Dust, splashes and road salt must be kept off a greased screw and nut while an ankle actuator changes length at each stride. Below the stator's end face, the cover snaps on to a ring with a groove of Ø37.6 × 1.3 behind a Ø39.6 crest; its lower end is clamped under a flat washer, which stands 30.8 mm down at mid setting and moves between 18.8 and 41.3, with a groove from radius 7.5 to 9.0, 1.6 deep, below the washer and a clamping gap of 0.64 mm beside it. Inside, a Ø23 rotor reaches 15 mm down and a Ø17 nut further, and the air breathes past the rotor through three filtered vents above the stator; outside there is a 55 mm circle, the air reaches 85 °C, the resistance should stay under 5 N, and 1,500 are wanted a year.

The cover has to more than double its length, from 18.8 to 41.3 mm, without pulling hard. I mould it in chloroprene, which bears weather and this heat, with a 0.8 mm wall and three folds, at the mid length of 30.8 mm. The folds hold some 45 mm of wall, so at full length they open out and the wall hardly stretches lengthwise. Their corners have a 1.1 mm radius at mid-wall against cracking. The force is still to be measured.

The inner corners lie at radius 12 to 14, outside the rotor. The crests become smaller towards the bottom.

At the top a lip 1.5 thick with a Ø37 bore snaps over the crest and is squeezed in its groove. At the bottom a bead 1.4 wide and 1.5 deep drops into the lower groove, and the washer squeezes the wall beside it by a fifth. The bead keeps the end from creeping out.

The model, in build123d:

```python
"""Bellows."""

from build123d import *

EYE_DISTANCE = 96
EDGE = 0.3  # chamfers on both edges of the lip's bore
HEAD_TOP = 11
SHOULDER = 11.5
CAP_H = 13.5
RING_H = 7.2
HALF_H = 10
BELLOWS_D, BELLOWS_WALL = 41.6, 0.8
FOLDS = ((14.2, 6.6), (21.5, 11.5), (12.9, 16), (20.3, 20.5), (12.1, 25.5), (19.4, 31.6))  # radius and depth of the wall's corners
CUFF_H, FLOOR_R, FOLD_RADIUS = 3, 11, 1.1
LIP_BORE = 37
LIP_T = 1.5
LOW_BEAD_R = 7.5
BEAD_W = 1.4
BEAD_DEPTH = 1.5
COLLAR_WEB = 1.5
LOWER_EYE_Z = HEAD_TOP
UPPER_EYE_Z = LOWER_EYE_Z + EYE_DISTANCE
CAP_Z = UPPER_EYE_Z - SHOULDER - CAP_H
RING_Z = CAP_Z - RING_H
SEAM_Z = RING_Z - HALF_H
BELLOWS_Z = SEAM_Z - HALF_H
COLLAR_Z = LOWER_EYE_Z + SHOULDER
WASHER_Z = COLLAR_Z + COLLAR_WEB
BELLOWS_L = BELLOWS_Z - WASHER_Z


def outline(points, plane=Plane.XY):
    """A face through corners (u, v), or (u, v, radius) where they are rounded."""
    with BuildSketch(plane) as face:
        Polygon(*[p[:2] for p in points], align=None)
        for p in points:
            if len(p) > 2:
                fillet(face.vertices().sort_by_distance((*p[:2], 0))[0], p[2])
    return face.sketch


with BuildPart() as bellows:
    r, floor = (BELLOWS_D - BELLOWS_WALL) / 2, -BELLOWS_L - BELLOWS_WALL / 2
    with BuildSketch(Plane.XZ):
        with BuildLine():
            FilletPolyline((r, -LIP_T / 2), (r, -CUFF_H), *[(a, -z) for a, z in FOLDS], (FLOOR_R, floor), (LOW_BEAD_R + BEAD_W / 2, floor), radius=FOLD_RADIUS)
            offset(amount=BELLOWS_WALL / 2)
        make_face()
    revolve(axis=Axis.Z)
    revolve(outline([(LIP_BORE / 2 + EDGE, 0), (LIP_BORE / 2, -EDGE), (LIP_BORE / 2, EDGE - LIP_T), (LIP_BORE / 2 + EDGE, -LIP_T),
                     (BELLOWS_D / 2, -LIP_T), (BELLOWS_D / 2, 0, 0.4)], Plane.XZ), Axis.Z)
    top = -BELLOWS_L
    revolve(outline([(LOW_BEAD_R, top), (LOW_BEAD_R, top - BEAD_DEPTH), (LOW_BEAD_R + BEAD_W, top - BEAD_DEPTH), (LOW_BEAD_R + BEAD_W, top)], Plane.XZ), Axis.Z)

result = bellows.part
```
